On the worm shaft of a rotary table, two tapered roller bearings are clamped against a 47 mm shoulder by an M40x1.5 shaft nut, 56 mm outside and 12 mm wide; this part sits between the outer bearing's inner ring and the nut, and keeps the nut off the cage. Measured from that inner ring's end face, which spans 40 to 52 mm in diameter, the bearing's outer ring stands out 1.75 mm, the cage may do so too, and the shaft's full thread ends at 18.5 mm. It turns with the shaft at 1000 rpm in worm oil and passes on the nut's clamping force and up to 12.9 kN of worm thrust (2900 N m peak at the table / 0.225 m wheel radius); 12 are needed a year.

The nut is 56 mm across and the bearing's end face only 52, so a nut drawn straight against it would overhang the cage. A 5 mm ring puts the nut's face 3.25 mm beyond the outer ring. Ring and nut together then take 17 of the 18.5 mm up to the thread's end.

The outside is 47 mm, like the shaft's shoulder, so the bearings are gripped over the same diameter at both ends. That also stays 2.5 mm inside the edge of the bearing's face. The 40.2 mm bore slips over the M40 thread.

The ring has 466 mm² of section, so the peak thrust gives 12,900 / 466 = 28 MPa, with the nut's clamping on top. S355 carries that without hardening. I turn it and part it off tube, then grind both faces parallel, because a wedge-shaped ring would press the bearing on one side and set it askew.

CAD program (FreeCAD, mm):

```python
"""Cone spacer."""

import FreeCAD as App
import Part
from FreeCAD import Vector

WORM_BEARING = (40, 80, 24.75, 19)
CONE_SPACER_L = 5
WORM_NECK = 47

outside = Part.makeCylinder(WORM_NECK / 2, CONE_SPACER_L)
inside = Part.makeCylinder((WORM_BEARING[0] + 0.2) / 2, CONE_SPACER_L)

result = outside.cut(inside)
Part.show(result)
```
